This is the trim round the touch display of a household floor robot. It frames the window, carries it, and is the brightest thing on the top. All radii are from the display's axis, heights from the floor.

- Stands on a flat deck at 77.5.
- The panel around it has an opening of radius 54.0. Under it, a collar from radius 54.0 to 55.7 presses down at height 79.3.
- Carries a flat window of radius 49, 2 thick, with its underside at 84.2, bonded in.
- The display and its touch springs rise to the window inside radius 44.2; keep clear of them.
- Wiped with damp cloths, touched daily, no visible fixing.
- Needed: 60,000 a year.

A bright metal look on a moulded shape means chromed ABS, which plates well. The gate goes on the flange, since the panel hides that.

The flange runs out to radius 56.7 and is 1.8 mm thick, so it fills the space between deck and collar, and the ring needs no screws. Above it the outer wall rises at radius 53.7 to 53.8, which leaves about 0.3 mm to the panel.

The window drops into a seat of radius 49.25, on a shelf 1.7 mm thick that reaches in to 45.5. That gives the adhesive 3.5 mm of width and still clears the touch springs by 1.3 mm.

The crown is rounded and tops out at 87.2, 1 mm above the window, so it takes the knocks first. A solid section there would sink and show through the chrome, so a groove from below, up to height 85, splits it into two walls of 1.3 and 1.9 mm.

CAD program (FreeCAD, mm):

```python
"""Bright ring."""

import FreeCAD as App
import Part
from FreeCAD import Vector

DECK = 77.5  # the deck on which the ring stands
BEZEL_R = 53.7
WINDOW_R = 49
WINDOW_Z = 84.2
TRIM_FLANGE = DECK + 1.8

r, inner = BEZEL_R, WINDOW_R + 0.25

outside = Part.makePolygon([
    Vector(r - 1.8, 0, DECK),
    Vector(r + 3, 0, DECK),
    Vector(r + 3, 0, TRIM_FLANGE),
    Vector(r + 0.1, 0, TRIM_FLANGE),
    Vector(r, 0, 85.8),
])
crown = Part.Arc(
    Vector(r, 0, 85.8),
    Vector((r + inner) / 2, 0, 87.2),
    Vector(inner + 0.05, 0, 86.2),
).toShape()
inside = Part.makePolygon([
    Vector(inner + 0.05, 0, 86.2),
    Vector(inner, 0, WINDOW_Z),
    Vector(45.5, 0, WINDOW_Z),
    Vector(45.5, 0, WINDOW_Z - 1.7),
    Vector(r - 3.2, 0, WINDOW_Z - 1.7),
    Vector(r - 3.1, 0, 85),
    Vector(r - 1.9, 0, 85),
    Vector(r - 1.8, 0, DECK),
])

profile = Part.Face(Part.Wire(outside.Edges + [crown] + inside.Edges))
ring = profile.revolve(Vector(0, 0, 0), Vector(0, 0, 1), 360)

result = ring
Part.show(result)
```
